A lifting column rises through the roof of a robot that sprays putty. Dust and splashes must not follow it down into the cabinet.

Requirements, from the column's axis:

- The moving stage measures x −80 to 100, y ±100. Two rails, 20 wide and 15.5 proud, stand on its +y face at x −45 and 65. Their sides are waisted, to 14.6 across at the narrowest, between 6 and 12 mm off that face. It travels 550 mm, up to 125 mm/s.
- Round it lies a fixed steel plate, x −100 to 192, y −120 to 140, with its top 4 mm under the roof sheet.
- The roof's opening is larger than the stage: x −84 to 175, y −104 to 120.
- Two M8 nuts, 15 mm over their corners, stand on the plate at x 164, y ±15.
- The seal must not scratch anodised aluminium or need grease.
- 100 a year.

Two leaks need closing: round the moving stage, and between plate and roof. One flat piece of felt does both. Felt wipes dry without scratching the anodised faces, and a laser cuts the rail notches without a tool.

The felt covers the whole plate, 292 × 260 mm, and is glued to it. It is 5 mm thick, so the roof squeezes it to 4 mm and seals the edge of the opening. It also covers the plate where the opening leaves it bare.

The inner cut-out is 0.5 mm smaller than the stage and its rails on every side. That keeps the felt touching the stage and the rails all round as the stage moves, with little drag. The notches follow the rails' section, and so narrow from 19 mm to 13.6 mm at the waist. Straight ones, 19 mm wide, would leave a gap of 2.2 mm on both sides of each rail, where dust and splashes get in; the laser cuts the waisted ones just as well. Two 16 mm holes clear the nuts, so the felt lies flat round them.

The model, in build123d:

```python
"""Outer wiper. Wipes the stage s and its rails. The outer wiper covers its cap, and seals it to the roof."""

from types import SimpleNamespace as Sizes
from build123d import *

TOP_PLATE_Z = 1735
RISE = 75
OUTER = Sizes(x0=-100, x1=120, y0=-120, y1=140, z0=510, z1=1382, rails=None, guides="Y")
MIDDLE = Sizes(x0=-80, x1=100, y0=-100, y1=100, z0=582, z1=1433, rails="Y", guides="X")
INNER = Sizes(x0=-60, x1=60, y0=-80, y1=80, z0=632, z1=TOP_PLATE_Z - 2 * RISE, rails="X", guides=None)
STAGE = Sizes(wall=8, rail_wall=14, edge=2, corner=33, port=11, block=30, opening=78, block_port=21, block_pin=8, top_pins=30, cap_t=12, base_t=12, window=70)
PROFILE_RAIL = Sizes(l=820, w=20, h=17.5, waist=14.6, pitch=60, count=14, hole=6, sink=8.5, track=110, groove=2)  # size 20, in milled grooves
WIPER = Sizes(w=6, t=5, bite=0.5)  # the felt is cut smaller than its stage; the roof presses the outer one to 4
OUTER_CAP_X = 192
SHEAVE = Sizes(d=90, x=119, z=36, w=42, rope=4, rope_y=15, axle=15, guard=52, guard_t=2, screw_y=41)
X, Y, Z = Vector(1, 0, 0), Vector(0, 1, 0), Vector(0, 0, 1)


def frame(origin, x, z):
    return Location(Plane(origin=origin, x_dir=x, z_dir=z))


def grid(xs, ys, z=0):
    return [Pos(x, y, z) for x in xs for y in ys]


def both(v):
    return (-v, v)


CORNERS = ((1, 1), (-1, 1), (-1, -1), (1, -1))


def corner_of(s, sx, sy, u=0, v=0):
    """The point u and v inside a stage's corner."""
    return (s.x1 - u if sx > 0 else s.x0 + u), (s.y1 - v if sy > 0 else s.y0 + v)


def stage_outline(s, grow=0):
    steps = [(-grow, STAGE.edge - grow), (STAGE.edge - grow, -grow)]
    return [corner_of(s, sx, sy, *step) for sx, sy in CORNERS for step in steps[::sx * sy]]


def stage_face(s, side):
    """The middle of a stage's face, on the floor: x points up and z outward."""
    x, y = (s.x0 + s.x1) / 2, (s.y0 + s.y1) / 2
    return {"X": frame((s.x1, y, 0), Z, X), "-X": frame((s.x0, y, 0), Z, -X), "Y": frame((x, s.y1, 0), Z, Y), "-Y": frame((x, s.y0, 0), Z, -Y)}[side]


def rail_seats(s):
    return [stage_face(s, s.rails) * Pos(s.z0, y, -PROFILE_RAIL.groove) for y in both(PROFILE_RAIL.track / 2)]


ROPE_XS = (SHEAVE.x - SHEAVE.d / 2, SHEAVE.x + SHEAVE.d / 2)


def rope_ends(end, z):
    return grid([ROPE_XS[end]], both(SHEAVE.rope_y), z)


def stage_shadow(s, grow):
    """The outline of a stage with its rails."""
    r = PROFILE_RAIL
    with BuildSketch() as shadow:
        Polygon(*stage_outline(s, grow), align=None)
        for seat in rail_seats(s):
            middle = (seat * Pos(0, 0, r.h / 2)).position
            with Locations((middle.X, middle.Y)):
                Rectangle(r.h + 2 * grow, r.w + 2 * grow, rotation=0 if s.rails == "X" else 90)
    return shadow.sketch


def rail_notch(seat, bite):
    """The corners of a rail's section, smaller by the bite all round."""
    r, half_bite = PROFILE_RAIL, bite / 2  # the slopes' corners also move along the section, by half the bite
    w, n, h = r.w / 2 - bite, r.waist / 2 - bite, r.h
    half = [(w, 0), (w, 0.45 * h - half_bite), (n, 0.58 * h - half_bite), (n, 0.68 * h + half_bite), (w, 0.8 * h + half_bite), (w, 0.95 * h - half_bite), (w - 0.05 * h + half_bite, h - bite)]
    corners = [(seat * Pos(0, u, v)).position for u, v in half + [(-u, v) for u, v in half[::-1]]]
    return [(p.X, p.Y) for p in corners]


def cap_outline(s):
    with BuildSketch() as outline:
        with Locations((s.x0, s.y0)):
            RectangleRounded((OUTER_CAP_X if s is OUTER else s.x1) - s.x0, s.y1 - s.y0, STAGE.edge, align=Align.MIN)
    return outline.sketch


s = MIDDLE

with BuildPart() as wiper:
    with BuildSketch():
        add(stage_shadow(s, WIPER.w) if s is INNER else cap_outline(OUTER))
        Polygon(*stage_outline(s, -WIPER.bite), align=None, mode=Mode.SUBTRACT)
        for seat in rail_seats(s):  # the felt reaches into the rails' waists
            Polygon(*rail_notch(seat, WIPER.bite), align=None, mode=Mode.SUBTRACT)
        if s is MIDDLE:  # round the ropes' nuts
            with Locations(*rope_ends(1, 0)):
                Circle(8, mode=Mode.SUBTRACT)
    extrude(amount=WIPER.t)

result = wiper.part
```
